Please design the lower shell of a storage tray that slides on a cart's column. Datum: the middle of the column's front face, at the seam between the shells; y runs rearward.

- Column: 112 wide, 70 deep, with a channel 68 wide and 36 deep in its front. All its corners, the channel's too, are rounded to 4. It passes right through.
- Upper shell at the seam: 356 wide, front edge hollow to a 640 radius with its middle at y -269, rear middle at y 109. The rear edge bulges to a 1018 radius about the same centre, and the corners are rounded to 14. Its wall is 3 thick, with a rebate 2.3 deep that starts 1.15 inside the outer face.
- Its four bosses end 10 below the seam at (±125, -224) and (±125, 46), with pilots for 4.2 x 13 tapping screws.

With 4 kg at the tray's front corner, the shell's opening presses on the column's front face with about 160 N. At its lowest the tray rests on the cart's base. It is wiped with disinfectant. We need 5,000 a year.

The shell closes the tray from below and steadies it on the column, so depth helps: the further its opening lies below the upper one, the smaller the force on each. I make it 43 mm deep. It is moulded in ABS V0 with 3 mm walls, and the leaning flanks release from the mould.

The opening follows the column and its channel with 0.7 mm of play. Even if only 20 mm of the column's face bears on the 3 mm floor, 160 N gives 160 / 60 = 2.7 MPa. Two ribs each way, 14 mm high, stiffen the floor.

A tongue 2 mm high enters the upper shell's rebate. It has 0.7 mm of play a side, because two wide mouldings shrink differently. Four towers rise to the upper bosses. Each has a 9 mm well for the screw's head and 2.5 mm of floor under it, which leaves 10.5 mm of a 13 mm screw in the boss.

The part in FreeCAD (millimetres):

```python
"""Tray bottom, drawn upside down: z = 0 at the seam, and z grows toward the floor. The column's front face is at y = 59."""

import FreeCAD as App
import Part
from FreeCAD import Vector
from math import atan2, cos, radians, sin, tan


def pair(*spots):
    """Each spot on the left and on the right."""
    return [(side * x, *rest) for x, *rest in spots for side in (-1, 1)]


CART_WALL = 3
LEAN = 2
CLEAR = 4.5
WELL = 9
WELL_FLOOR = 2.5
TONGUE_H = 2  # at each seam the lower shell reaches up inside the upper one
COLUMN_W = 112
COLUMN_D = 70
COLUMN_Y = 59
CHANNEL_W = 68
CHANNEL_D = 36
COLUMN_PLAY = 0.7
TRAY_W = 356
TRAY_FRONT = -210
TRAY_REAR = 168
TRAY_BOW = 640
TRAY_DEPTH = 43
TRAY_SCREWS = pair((125, -165), (125, 105))
TRAY_MEET = -10
TRAY_PLAY = 0.7  # on each side of its tongue, for the shrinkage of two wide shells


def pegs(spots, d, z0, z1, draft=0.6):
    """Round bosses or core pins, d across at z0 and growing up to z1."""
    top_r = d / 2 + (z1 - z0) * tan(radians(draft))
    return Part.makeCompound([Part.makeCone(d / 2, top_r, z1 - z0, Vector(x, y, z0)) for x, y in spots])


def holes(spots, d, z0, z1):
    return Part.makeCompound([Part.makeCylinder(d / 2, z1 - z0, Vector(x, y, z0)) for x, y in spots])


def ribs(plane, spots, reach, root, tip, thick=2, draft=0.6):
    """Ribs that reach to both sides of the plane, thick at the level root."""
    slope = abs(root - tip) * tan(radians(draft))
    across, along = Vector(1, 0, 0), Vector(0, 1, 0)
    if plane == "YZ":
        across, along = along, across
    solids = []
    for s in spots:
        profile = [
            (s - thick / 2, root),
            (s + thick / 2, root),
            (s + thick / 2 - slope, tip),
            (s - thick / 2 + slope, tip),
        ]
        points = [across * u - along * reach + Vector(0, 0, z) for u, z in profile]
        face = Part.Face(Part.makePolygon(points + points[:1]))
        solids.append(face.extrude(along * (2 * reach)))
    return Part.makeCompound(solids)


def off_seam(body, height):
    seam = min(body.Faces, key=lambda f: f.CenterOfMass.z)
    return seam.extrude(Vector(0, 0, height))


def outline(*curves):
    return Part.Face(Part.Wire([c.toShape() for c in curves]))


def tray_body(inset=0, ends=36, edge=14, crown=9):
    """Half a rounded body on its seam: ends rolled over, flanks crowned, its front hollow by the radius TRAY_BOW."""
    x, top = TRAY_W / 2 - inset, TRAY_DEPTH - inset
    lean = top * tan(radians(LEAN))
    front, rear = TRAY_FRONT + inset, TRAY_REAR - inset

    r = ends - inset
    setback = lean + r * tan(radians(45 - LEAN / 2))

    def roll(y, *angles):
        return [Vector(0, y + r * cos(radians(a)), top - r + r * sin(radians(a))) for a in angles]

    front_roll = roll(front + setback, 180 - LEAN, 135 - LEAN / 2, 90)
    rear_roll = roll(rear - setback, 90, 45 + LEAN / 2, LEAN)
    front_foot, rear_foot = Vector(0, front, 0), Vector(0, rear, 0)
    side = outline(
        Part.LineSegment(front_foot, front_roll[0]),
        Part.Arc(*front_roll),
        Part.LineSegment(front_roll[-1], rear_roll[0]),
        Part.Arc(*rear_roll),
        Part.LineSegment(rear_roll[-1], rear_foot),
        Part.LineSegment(rear_foot, front_foot),
    )

    # the side profile swung to both sides about an upright axis
    axis = Vector(0, TRAY_FRONT - TRAY_BOW, 0)
    up = Vector(0, 0, 1)
    body = side.revolve(axis, up, 50).rotated(axis, up, -25)

    # each flank is an arc that starts at the seam with the lean
    h = TRAY_DEPTH + 1
    k = tan((atan2(crown, h) - radians(LEAN)) / 2) / 2
    mid_x, mid_z = x - crown / 2 + h * k, h / 2 + crown * k
    left, right = Vector(-x, -400, 0), Vector(x, -400, 0)
    top_left, top_right = Vector(crown - x, -400, h), Vector(x - crown, -400, h)
    flanks = outline(
        Part.LineSegment(left, right),
        Part.Arc(right, Vector(mid_x, -400, mid_z), top_right),
        Part.LineSegment(top_right, top_left),
        Part.Arc(top_left, Vector(-mid_x, -400, mid_z), left),
    ).extrude(Vector(0, 800, 0))
    body = body.common(flanks)

    faces = sorted(body.Faces, key=lambda f: f.CenterOfMass.x)
    edges = [e for f in (faces[0], faces[-1]) for e in f.Edges if e.CenterOfMass.z > 0.01]
    return body.makeFillet(edge - inset, edges)


floor = TRAY_DEPTH - CART_WALL
inner = tray_body(CART_WALL)
room = (
    inner
    .cut(ribs("XZ", (-75, 75), 225, floor, floor - 14))
    .cut(ribs("YZ", (-100, 20), 176, floor, floor - 14))
    .cut(pegs(TRAY_SCREWS, WELL + 4.4, -TRAY_MEET, floor))
    .removeSplitter()
)

# The inner half of the shell's wall, drawn on past the seam
tongue = off_seam(tray_body((CART_WALL + TRAY_PLAY) / 2), -TONGUE_H).cut(off_seam(inner, -TONGUE_H - 1))

column = Part.makeBox(
    COLUMN_W + 2 * COLUMN_PLAY,
    COLUMN_D + 2 * COLUMN_PLAY,
    9,
    Vector(-COLUMN_W / 2 - COLUMN_PLAY, COLUMN_Y - COLUMN_PLAY, floor - 5),
)
channel = Part.makeBox(
    CHANNEL_W - 2 * COLUMN_PLAY,
    CHANNEL_D,
    9,
    Vector(-CHANNEL_W / 2 + COLUMN_PLAY, COLUMN_Y - COLUMN_PLAY, floor - 5),
)
column = column.cut(channel)
column = column.makeFillet(4, [e for e in column.Edges if e.BoundBox.ZLength > 1])

# The sunk seat of a screw's head and the hole under it
seat = -TRAY_MEET + WELL_FLOOR
tray = (
    tray_body()
    .cut(room)
    .fuse(tongue)
    .cut(column)
    .cut(pegs(TRAY_SCREWS, WELL, seat, TRAY_DEPTH + 1))
    .cut(holes(TRAY_SCREWS, CLEAR, -TRAY_MEET, seat))
    .removeSplitter()
)

result = tray
Part.show(result)
```
